This part shares out air and two release agents, at up to 5.5 bar, to five spray nozzles hung below it. From the middle of its top, x across and y along, a ported plate above feeds air at (0, ±115) and the agents at (−15, −70) and (15, 70), each through a 17 × 2.5 mm O-ring; 6 mm dowels locate it at (−9, ±138). The nozzles sit at y = 0, ±170 and ±340. Each takes air at x = 0, its agent at x = +18 (for 0 and ±340) or −18 (for ±170), and two M5 screws at (−20, −14) and (20, 14) from its middle. Halfway along each side a latch pulls upward with 3.4 kN, 41 mm out from the bar, on a keeper that spans 14 to 39 mm below the top; two M8 screws hold it, 52 mm apart and 30 mm below the top. A blow-off frame hangs on M8 screws at y = ±405. The tie bars leave 1,100 mm; 60 a year.

Three fluids must run the whole length side by side. A gun drill could make the 11 mm holes through 860 mm: it strays about 1 mm per metre, and 7 mm of metal lies between them. But three to a bar come to 155 m of deep drilling a year, which an extrusion die, paid for once, saves. So the bar is a 60 × 40 mm extrusion with its three galleries already in it, sawn to length, machined and anodised against the agents. By itself the coat would hardly reach the middle of so long and narrow a bore, so a cathode rod runs through each gallery in the bath. Each gallery is tapped M12 × 1 at both ends for a plug, which also opens it for cleaning.

The galleries lie 13 mm below the top, not in the middle. That leaves 21.5 mm beneath them for the M5 and M8 threads from below and for the latches' screws from the sides.

The agents come in at x = ±15, although their galleries lie at ±18. An O-ring's seat is 22 mm wide, and at 18 it would leave a 1 mm wall at the bar's edge; at 15 it leaves 4 mm, and the 8.5 mm feed hole still opens into the gallery.

CAD program (CadQuery, mm):

```python
"""Manifold bar."""

import math
import cadquery as cq

PITCH = {3: 0.5, 4: 0.7, 5: 0.8, 6: 1, 8: 1.25, 10: 1.5, 12: 1.75, 16: 2, 20: 2.5}
FOOT_RING = (17, 2.5)
FEEDS = [(0, -115), (-15, -70), (15, 70), (0, 115)]  # air, lubricant B, lubricant A, air
DOWELS = [(-9, -138), (-9, 138)]
BAR_H, BAR_W, BAR_L = 40, 60, 860
GALLERIES, GALLERY_D, GALLERY_DEPTH = (-18, 0, 18), 11, 13
KEEPER_Z = -39
KEEPER_SCREWS = (-26, 26)
KEEPER_SCREW_Z = 9
NOZZLES = [(-340, 1), (-170, -1), (0, 1), (170, -1), (340, 1)]  # place along the bar, and the lubricant it draws
NOZZLE_SCREWS = [(-20, -14), (20, 14)]
TAB_Z = 405


def drill(body, plane, points, d, depth, blind=False):
    """Holes that run down from each point of the plane; a blind one ends in the drill's point."""
    tip = 0.3 * d if blind else 0
    tool = (
        cq.Workplane("XZ")
        .polyline([(0, 0), (d / 2, 0), (d / 2, -depth), (0, -depth - tip)])
        .close()
        .revolve(360, (0, 0, 0), (0, 1, 0))
        .val()
    )
    return (
        body.copyWorkplane(cq.Workplane(plane))
        .pushPoints(points)
        .cutEach(lambda loc: tool.moved(loc), True)
    )


def tap(body, plane, points, d, depth, pitch=None):
    """Blind threads, drilled two pitches deeper."""
    pitch = pitch or PITCH[d]
    core = math.ceil(10 * (d - pitch) - 1e-6) / 10
    body = drill(body, plane, points, core, depth + 2 * pitch, blind=True)
    return drill(body, plane, points, d, depth)


def seat_depth(ring):
    return round(0.76 * ring[1], 1)


def ring_seat(body, plane, points, ring):
    """A counterbore in which the mating face squeezes an O-ring by a quarter."""
    return drill(body, plane, points, ring[0] + 2 * ring[1], seat_depth(ring))


def nozzle_holes():
    """Under the bar: each nozzle's air port, lubricant port and screws."""
    air = [(0, y) for y, _ in NOZZLES]
    lube = [(side * GALLERIES[2], y) for y, side in NOZZLES]
    return air, lube, [(x, y + dy) for y, _ in NOZZLES for x, dy in NOZZLE_SCREWS]


def under(points):
    """Points of the bar as seen on its underside, where y runs backwards."""
    return [(x, -y) for x, y in points]


air, lube, screws = nozzle_holes()
top = cq.Plane.XY()
underside = cq.Plane((0, 0, -BAR_H), (1, 0, 0), (0, 0, -1))

bar = (
    cq.Workplane("XZ", origin=(0, BAR_L / 2, 0))
    .moveTo(0, -BAR_H / 2)
    .rect(BAR_W, BAR_H)
    .pushPoints([(x, -GALLERY_DEPTH) for x in GALLERIES])
    .circle(GALLERY_D / 2)
    .extrude(BAR_L)
)
for side in (1, -1):
    end = cq.Plane((0, side * BAR_L / 2, -GALLERY_DEPTH), (1, 0, 0), (0, side, 0))
    bar = drill(bar, end, [(side_x, 0) for side_x in GALLERIES], 12, 11)  # M12 x 1 plugs

bar = drill(bar, top, FEEDS, 8.5, GALLERY_DEPTH, blind=True)
bar = ring_seat(bar, top, FEEDS, FOOT_RING)
bar = drill(bar, top, DOWELS, 6, 7.5, blind=True)
bar = drill(bar, underside, under(air), 6.5, BAR_H - GALLERY_DEPTH)
bar = drill(bar, underside, under(lube), 4, BAR_H - GALLERY_DEPTH)
bar = tap(bar, underside, under(screws), 5, 12.5)
bar = tap(bar, underside, under([(0, TAB_Z), (0, -TAB_Z)]), 8, 15)

for side in (1, -1):
    keeper = cq.Plane((side * BAR_W / 2, 0, KEEPER_Z + KEEPER_SCREW_Z), (0, 1, 0), (side, 0, 0))
    bar = tap(bar, keeper, [(y, 0) for y in KEEPER_SCREWS], 8, 18)

result = bar
```
